- Carries short printed information on top of a powder-coated resistor cover.
- The free strip lies between vent slots that end at y 258 and a rating plate that starts at y 294, measured from the vent end. Two screw heads, 11.8 mm across, stand at x ±43, y 289.9.
- Flat surface, no mechanical load, indoor air.
- The cover gets hot in use, and the temperature at this spot hasn't been measured.
- It goes on by hand, without tools, once the rating plate is in place.
- 2,000 a year.

Fitting by hand without tools points to self-adhesive film. Polyester 0.2 mm thick is cut on a steel-rule die, which is a cheap tool for a plain outline.

The size is 38 × 16 mm. The free strip is 36 mm deep, so the label can stay 16 mm from the hot slots and 4 mm from the plate. The 38 mm width stays well inside the two screw heads. Corners have a 1 mm radius, since a sharp corner lifts first.

Heat is the open question. The cover's temperature at this spot must be measured at full power before the film and its adhesive are released.

The model, in CadQuery:

```python
"""Label. The origin is the middle of its underside, which lies on the cover's midline, 282 mm from the vent end; Y runs away from that end."""

import cadquery as cq

LABEL_W = 38
LABEL_L = 16
LABEL_T = 0.2
LABEL_R = 1

result = (
    cq.Workplane("XY")
    .rect(LABEL_W, LABEL_L)
    .extrude(LABEL_T)
    .edges("|Z")
    .fillet(LABEL_R)
)
```
